This is the see-through vessel of a single-use electroporation cuvette, 500,000 a year, which holds a watery sample between two aluminium electrodes and insulates them at 2.5 kV. Measured from the foot and the centre axis, each electrode is an H section from 2 to 24 mm up: an 11 × 1.2 mm working plate with its bare face 2 mm off centre, a 2.2 mm web, and an 11.9 × 1.2 mm contact plate with its bare face 6.25 mm off centre, for the springs of a holder 12.65 to 13 mm square. It must be 45 mm high, give the lid a 12 mm square neck over the top 4.3 mm, let a pipette tip 3.5 mm thick reach the bottom, hold 700 µl between the electrodes, stand full for 30 minutes without a leak, and bear 25 kGy of gamma radiation.

The vessel has to hold and seal two metal pieces, so I injection mould it round them in clear polycarbonate, which is tough enough to stay in tension on the metal. Resin fills the channels of both H sections. It overlaps each working face by about 0.8 mm or more at the sides and by 0.8 mm at the floor, and shrinks tight there.

The well is 4 mm wide, 21.2 mm deep and 9.1 to 9.4 mm the other way, which gives 784 µl. Above it, ramps at 38 degrees lead the tip in from a mouth 9.8 mm square. The core has 0.5 degrees of draft, except on the faces across the gap, where it slides on metal.

The side walls widen from 12 to 12.5 mm between foot and neck. The holder guides them there, and they leave 0.7 mm of plastic over the working plates' edges. That thin plastic is the place to watch for cracks. Two runners form the foot.

CAD program (CadQuery, mm):

```python
"""Body."""

from math import radians, tan
import cadquery as cq

WIDTH = 12  # foot and neck, and the plastic from front to back
CUVETTE_W = 12.5  # over the contact plates and over the side walls: the standard cuvette, for a sprung holder of 12.65 to 13
HEIGHT = 45
DRAFT = 0.5  # degrees, on the core and on the two sides without metal
CORNER_R = 0.3
MOUTH = 9.8  # leaves the 1 mm wall that the melt needs at the neck
MOUTH_R = 0.5
LEAD = 0.5  # lead-ins of the mouth, the rim and the side walls
RIM_EASE = 0.2  # by which the rim narrows over its lead-in, a side
NECK_Z = 38.8  # the side walls stand proud from the foot up to here
BASE_H = 2  # level of the electrodes' lower ends
EMBED = 0.8  # the working plates go on below the well's floor, which shrinks onto them and seals
FLOOR_R = 0.5
FOOT_CHAMFER = 0.2
LEDGE = 0.5  # the base is set back between the runners, where the contact plate stands on the mould's steel
LIP_H = 0.5  # plastic fills the mould's seat above the contact plate, and so takes up the saw's 0.3 of scatter
RUNNER_W = 2.4
RUNNER_H = 0.8
RUNNER_DRAFT = 5  # degrees
LAND_H = 1.5  # the slot goes on above the electrodes, up to the ramps
RAMP_ANGLE = 38  # degrees
RAMP_R = 1
PAD_D = 7.5  # round ejector pad in the back wall
PAD_Z = 35.3
PAD_DEPTH = 0.1
GAP = 4  # 6.25 kV/cm at 2.5 kV; about 0.8 ml lies between the working faces
ELECTRODE_L = 22
PLATE_T = 1.2
CONTACT_W = 11.9  # outer plate, which stands proud of the plastic for the holder's spring
WORKING_W = 11  # inner plate, whose edges are sealed in the well's end walls, under 0.7 of plastic
WEB_T = 2.2
PROFILE_R = 0.4
END_R = 0.3  # tumbled ends of the contact plate, which lead the holder's spring onto it
SLOPE = tan(radians(DRAFT))
SPAN = (CUVETTE_W - GAP) / 2  # working face to contact face
FLOOR_Z = BASE_H + EMBED
ELECTRODE_TOP = BASE_H + ELECTRODE_L
ELECTRODE_PLACES = [
    cq.Location((0, 0, 0), (0, 0, 1), turn) * cq.Location((0, GAP / 2, BASE_H)) for turn in (180, 0)
]


def make_electrode(length=ELECTRODE_L):
    """The H section; the working face lies on y = 0. The contact plate's back corners stay square, to shut off the melt."""
    back = SPAN - PLATE_T
    half = [(WORKING_W / 2, 0), (WORKING_W / 2, PLATE_T), (WEB_T / 2, PLATE_T), (WEB_T / 2, back), (CONTACT_W / 2, back), (CONTACT_W / 2, SPAN)]
    return (
        cq.Workplane("XY")
        .polyline(half + [(-x, y) for x, y in reversed(half)])
        .close()
        .extrude(length)
        .edges("|Z")
        .filter(lambda e: abs(e.Center().y - back) > 0.01 or abs(e.Center().x) < WEB_T)
        .fillet(PROFILE_R)
        .faces(">Y")
        .edges("|X")
        .fillet(END_R)
    )


def body_section(across):
    """The body's outline, whose sides are drafted both ways from the parting line."""
    side, end = across / 2, across / 2 - WIDTH / 2 * SLOPE
    points = [(side, 0), (end, WIDTH / 2), (-end, WIDTH / 2), (-side, 0), (-end, -WIDTH / 2), (end, -WIDTH / 2), (side, 0)]
    return cq.Sketch().polygon(points).vertices("<Y or >Y").fillet(CORNER_R)


def sample_room():
    """The mouth's lead-in, the upper chamber, the two ramps and the well."""
    ramp_z = ELECTRODE_TOP + LAND_H
    half = [(GAP / 2, 0), (GAP / 2, ramp_z), (CUVETTE_W / 2, ramp_z + SPAN * tan(radians(RAMP_ANGLE))), (CUVETTE_W / 2, HEIGHT)]
    mouth = cq.Sketch().rect(MOUTH, MOUTH).vertices().fillet(MOUTH_R)
    lead_in = cq.Sketch().rect(MOUTH + 2 * LEAD, MOUTH + 2 * LEAD).vertices().fillet(MOUTH_R + LEAD)
    top = cq.Workplane("XY", origin=(0, 0, HEIGHT))
    funnel = (
        cq.Workplane("YZ", origin=(-WIDTH, 0, 0))
        .polyline(half + [(-y, z) for y, z in reversed(half)])
        .close()
        .extrude(2 * WIDTH)
        .edges("|X")
        .edges(">>Z[1]")
        .fillet(RAMP_R)
    )
    return (
        top.placeSketch(mouth)
        .extrude(FLOOR_Z - HEIGHT, taper=DRAFT)
        .union(top.placeSketch(lead_in).extrude(-1.5 * LEAD, taper=45))
        .intersect(funnel)
        .faces("<Z")
        .edges("<X or >X")
        .fillet(FLOOR_R)
    )


def runner_channel():
    """The hollow between the two runners."""
    foot = WIDTH / 2 - RUNNER_W
    top = foot - RUNNER_H * tan(radians(RUNNER_DRAFT))
    return (
        cq.Workplane("XZ", origin=(0, WIDTH / 2, 0))
        .polyline([(-foot, 0), (foot, 0), (top, RUNNER_H), (-top, RUNNER_H)])
        .close()
        .extrude(WIDTH)
        .edges("|Y")
        .edges(">Z")
        .fillet(CORNER_R)
    )


room, channel = sample_room(), runner_channel()
electrode, seat = make_electrode(), make_electrode(ELECTRODE_L + LIP_H)
plain, panelled = body_section(WIDTH), body_section(CUVETTE_W)

body = (
    cq.Workplane("XY")
    .placeSketch(plain)
    .extrude(HEIGHT)
    .faces(">Z")
    .edges()
    .chamfer(LEAD, RIM_EASE)
    .faces("<Z")
    .edges()
    .chamfer(FOOT_CHAMFER)
)
side_lead = (
    cq.Workplane("XY", origin=(0, 0, BASE_H - LEAD))
    .placeSketch(plain, panelled.moved(cq.Location(cq.Vector(0, 0, LEAD))))
    .loft(ruled=True)
)
side_walls = cq.Workplane("XY", origin=(0, 0, BASE_H)).placeSketch(panelled).extrude(NECK_Z - BASE_H)
body = body.union(side_lead).union(side_walls).cut(room).cut(channel)

ledges = (
    cq.Workplane("XY")
    .pushPoints([(0, -WIDTH / 2), (0, WIDTH / 2)])
    .rect(WIDTH - 2 * RUNNER_W, 2 * LEDGE)
    .extrude(BASE_H)
)
body = body.cut(ledges)

for place in ELECTRODE_PLACES:
    body = body.union(seat.val().moved(place)).cut(electrode.val().moved(place))

# The contact plates stay bare on their faces and edges
contact_y = (CUVETTE_W - PLATE_T) / 2
bare = (
    cq.Workplane("XY", origin=(0, 0, BASE_H))
    .pushPoints([(0, -contact_y), (0, contact_y)])
    .rect(CUVETTE_W, PLATE_T)
    .extrude(ELECTRODE_L)
)
pad = cq.Workplane("XZ", origin=(0, WIDTH / 2, PAD_Z)).circle(PAD_D / 2).extrude(PAD_DEPTH)

result = body.cut(bare).cut(pad)
```
